- 400,000 a year; each carries one small idler wheel in a sprung plastic bridge.
- Datum: the middle of the bridge, measured outward along the pin.
- Inner seat: from 13.8 to 19.1 mm, 2 mm wide, open above.
- Outer seat: a fork from 27.4 to 29.2 mm. The seat is 2 mm wide behind a 1.4 mm mouth, into which the pin is pushed from above.
- Wheel: hub from 19.7 to 27.1 mm, bore 2.2 mm, hub 4.6 mm outside; it turns in grease.
- The wheel's tread, 7.8 mm from the pin's axis, takes 2 N down and 2.3 N inward.
- Neither wheel nor pin may wander along the axis. A shell passes just outside the fork.

Both seats are open slots, so nothing in them stops the pin sliding toward the shell. A collar on the pin does it: it fills the 0.6 mm between inner seat and hub. It passes the wheel's inward push to the seat's face, and the hub and fork stop it going outward. At 4 mm across it stays within the hub's end face.

The shank is 2 mm and 15 mm long, which puts 1.4 mm into the fork and ends 0.4 mm inside its outer face. The inward push makes at most 2.3 × 7.8 = 18 N mm, and on a 2 mm pin that is 18 / 0.785 = 23 MPa, little for steel.

Cold heading upsets the collar from plain wire without chips; turning would waste three quarters of a 4 mm bar. The ends are rounded by 0.4 mm.

The model, in build123d:

```python
"""Idler pin. z runs outward, from the middle of the bridge."""

from build123d import *

PEDESTAL_X = (13.8, 19.1)
IDLER_HUB_X = (19.7, 27.1)
IDLER_PIN_D, IDLER_PIN_X, IDLER_PIN_ROUND = 2, (PEDESTAL_X[0], 28.8), 0.4
THRUST_D, THRUST_X = 4, (PEDESTAL_X[1], IDLER_HUB_X[0])  # the pin's collar bears the idler's thrust and keeps the pin in place


def level(z):
    return Plane.XY.offset(z)


def discs(z, d, points):
    with BuildSketch(level(z)) as sketch:
        with Locations(points):
            Circle(d / 2)
    return sketch.sketch


with BuildPart() as pin:
    extrude(discs(IDLER_PIN_X[0], IDLER_PIN_D, [(0, 0)]), IDLER_PIN_X[1] - IDLER_PIN_X[0])
    fillet(pin.edges().filter_by(GeomType.CIRCLE), IDLER_PIN_ROUND)
    extrude(discs(THRUST_X[0], THRUST_D, [(0, 0)]), THRUST_X[1] - THRUST_X[0])

result = pin.part
```
